- Takes oil from a tee on a forklift's mast to the right lift cylinder.
- Datum: the seat in the cylinder's port, which opens upward; x forward, y towards the truck's middle, z up.
- Seat in the tee: x -139, y 154, z 539; the pipe enters it along y. Both ends take cutting-ring fittings for 12 mm tube.
- Barrel: 63 across, upright, with its axis at x -20, y 46.
- Mast rail: x -80 to 40, from y 79 inward, over the full height.
- A bearing block fills x -232 to -82, y 8 to 53, up to z 444, and the mast tilts a few degrees over it.
- Oil: 9 l/min at up to 180 bar.
- Both ends move together with the mast.
- 200 a year.

Both ends ride on the mast, so nothing has to flex, and a rigid pipe takes less room than a hose. It is steel hydraulic tube 12 x 1.5, bent cold.

At 180 bar the wall sees 18 x 12 / (2 x 1.5) = 72 MPa. The 9 mm bore carries 9 l/min at 2.4 m/s.

The route has three straight runs along the axes and two right-angle bends. It climbs beside the barrel to the tee's height and only there turns to the rear, 89 mm above the bearing block. It then passes behind the rail, with 53 mm between them, and enters the tee square.

Both bends have a radius of 26 mm to the tube's middle, so one tool makes them. Straight lengths of 513, 87 and 128 mm leave room for the bender's clamp and, at the ends, for nuts and cutting rings.

The model, in CadQuery:

```python
"""Short lift pipe, drawn where it sits on the truck: the brief's datum, the seat in the cylinder's port, lies at (1304, -462, 656). The axes point the same way as the brief's."""

import cadquery as cq

PIPE_D, PIPE_WALL, PIPE_X, PIPE_Y, PIPE_Z, PORT_Z, TEE_Y = 12, 1.5, (1165, 1304), 462, 1195, (630, 670), -290
TEE_SEAT = 18

PIPE_BEND = 26
points = [
    cq.Vector(PIPE_X[1], -PIPE_Y, PORT_Z[1] - 14),
    cq.Vector(PIPE_X[1], -PIPE_Y, PIPE_Z),
    cq.Vector(PIPE_X[0], -PIPE_Y, PIPE_Z),
    cq.Vector(PIPE_X[0], TEE_Y - TEE_SEAT, PIPE_Z),
]

up, across, along = cq.Vector(0, 0, 1), cq.Vector(-1, 0, 0), cq.Vector(0, 1, 0)
bend_1 = (points[1] - up * PIPE_BEND, points[1] + across * PIPE_BEND)
bend_2 = (points[2] - across * PIPE_BEND, points[2] + along * PIPE_BEND)
path = cq.Wire.assembleEdges([
    cq.Edge.makeLine(points[0], bend_1[0]),
    cq.Edge.makeTangentArc(bend_1[0], up, bend_1[1]),
    cq.Edge.makeLine(bend_1[1], bend_2[0]),
    cq.Edge.makeTangentArc(bend_2[0], across, bend_2[1]),
    cq.Edge.makeLine(bend_2[1], points[3]),
])

result = (
    cq.Workplane("XY", origin=points[0].toTuple())
    .circle(PIPE_D / 2)
    .circle(PIPE_D / 2 - PIPE_WALL)
    .sweep(path)
)
```
